Three water hoses plug upward into a valve inside a faucet's column, and a fourth slides past them. This part holds the three in place and keeps the fourth one's way clear. Heights are above the deck; x points to the valve's side.

- Nipples at (x, y) = (9.8, 0), (4.7, ±8.2). Each has a 9 mm collar with its underside at 142.5, then a 6.2 mm neck 3.8 mm long, then a 9 mm sleeve down to 124.5, where the 8 mm hose begins.
- Water pushes each nipple down with up to 43 N, for years, at up to 70 °C.
- The valve's sockets start at 144.5, 11.4 mm across, above the nipples.
- The sliding hose is 10 mm. Its 12 mm end comes down from above during assembly and must not catch.
- The part enters from below through a 31.5 mm threaded bore, which ends at 27. Above it the column's bore is 29 mm up to 30, and widens to 37 mm at 36. Two keyways in it, 10 mm wide and 31.6 mm across, run from 26 to 38 along y.
- Afterwards a tube is screwed in below. Its top, at 27, is a ring from 28.8 to 30.6 mm in diameter.

The hoses push down with up to 3 × 43 = 130 N, for years, so the part is a column standing on the tube below. Glass-filled PPS creeps little when warm, and one moulding includes every feature.

A wall divides the faucet's column, with the three hoses on one side and the sliding hose on the other. Its edges widen into 9 mm rails that run in the keyways. Across the rails it measures 31 mm, so it passes the 31.5 mm bore. The rails meet the tube's top on about 16 mm², which makes 8 MPa on average. The hoses' load centres at x = 6.4, past the rails' edge at 4.5, so the part leans toward the valve until the nipples in their sockets hold its top, with up to 7 N. The rails then press hardest on that side: on a quarter of the area it would be 32 MPa, and glass-filled PPS stands over 100 MPa in compression.

At the top, a 3.5 mm shelf has three slots, 6.3 mm wide and open at the rim. Each hose neck slips in sideways and hangs by its collar, so no hose is turned.

The wall is hollowed to a 15 mm channel, flared at its mouth. A tapered tongue, 4.2 mm wide, rises 15 mm into the 5 mm gap between the two nearer sockets and steers the hose end past them.

The model, in CadQuery:

```python
"""Hose guide. It stands on the shank, the tube below. Its rails run in the column's keyways, and its ramp finds the gap between the valve's sockets."""

import math

import cadquery as cq

SLIP = 0.1  # play of a hose neck in its slot, in all
VALVE_Z = 153
FOOT_BORE = 29
SHANK_TOP = 27
END_NECK = 6.2
END_GAP = 0.5
END_COLLAR = 1.5
CHANNEL_X, CHANNEL_D, WEB_T, RAIL_W, RAIL_SPAN, SHELF_T, RAMP_H = -7, 15, 2, 9, 31, 3.5, 15
SEAT_FLAT = -8.5
INLET_BOSS = 11.4
INLETS = [(0, 9.8), (8.2, 4.7), (-8.2, 4.7)]  # y and x of the valve's hose sockets
HOSE_TOP = VALVE_Z + SEAT_FLAT

SHELF_TOP = -END_GAP - END_COLLAR  # from the lower end of the valve's sockets


def make_hose_slots():
    slots = cq.Workplane("XY", origin=(0, 0, HOSE_TOP + SHELF_TOP - SHELF_T))
    for y, x in INLETS:
        length = math.hypot(x, y) + END_NECK + SLIP
        angle = math.degrees(math.atan2(y, x))
        slots = slots.moveTo(1.5 * x, 1.5 * y).slot2D(length, END_NECK + SLIP, angle)
    return slots.extrude(SHELF_T)


r, rail, top, slots = RAIL_SPAN / 2, RAIL_W / 2, HOSE_TOP + SHELF_TOP, make_hose_slots()
ramp = INLETS[0][1] - INLET_BOSS / 2 - 0.3
rail_edge = math.sqrt(r**2 - rail**2)

# rails and web
side = [
    (-rail, rail_edge), (-rail, r - 2), (-WEB_T, r - 2.1), (-WEB_T, 0), (ramp + 1, 0),
    (ramp + 1, 1), (0, 1.2), (0, r - 2.1), (rail, r - 2), (rail, rail_edge),
]
guide = (
    cq.Workplane("XY", origin=(0, 0, SHANK_TOP))
    .polyline(side)
    .threePointArc((0, r), (-rail, rail_edge))
    .close()
    .extrude(top - SHANK_TOP)
    .mirror("XZ", union=True)
)

# wall round the channel
wall_r = CHANNEL_D / 2 + WEB_T
wall_y = math.sqrt(wall_r**2 - (CHANNEL_X + WEB_T) ** 2)
wall = (
    cq.Workplane("XY", origin=(0, 0, SHANK_TOP))
    .moveTo(-WEB_T, -wall_y)
    .threePointArc((CHANNEL_X + wall_r, 0), (-WEB_T, wall_y))
    .close()
    .extrude(top - SHANK_TOP)
)

# half-round shelf
shelf_r = (FOOT_BORE - 0.6) / 2
shelf = (
    cq.Workplane("XY", origin=(0, 0, top - SHELF_T))
    .moveTo(0, -shelf_r)
    .threePointArc((shelf_r, 0), (0, shelf_r))
    .close()
    .extrude(SHELF_T)
)
guide = guide.union(wall).union(shelf).cut(slots)

# channel, flared through the shelf
channel = (
    cq.Workplane("XY", origin=(CHANNEL_X, 0, SHANK_TOP))
    .circle(CHANNEL_D / 2)
    .extrude(top - SHELF_T - SHANK_TOP)
)
flare = cq.Solid.makeCone(
    CHANNEL_D / 2, (CHANNEL_D + 2.4) / 2, SHELF_T, pnt=cq.Vector(CHANNEL_X, 0, top - SHELF_T)
)
guide = guide.cut(channel).cut(cq.Workplane(obj=flare))

# ramp
ramp_body = (
    cq.Workplane("XY", origin=(0, 0, top))
    .moveTo(ramp - 2 / 2, 0)
    .rect(2, 4.2)
    .workplane(offset=RAMP_H)
    .moveTo(ramp - 0.2 - 0.9 / 2, 0)
    .rect(0.9, 2)
    .loft()
)

result = guide.union(ramp_body)
```
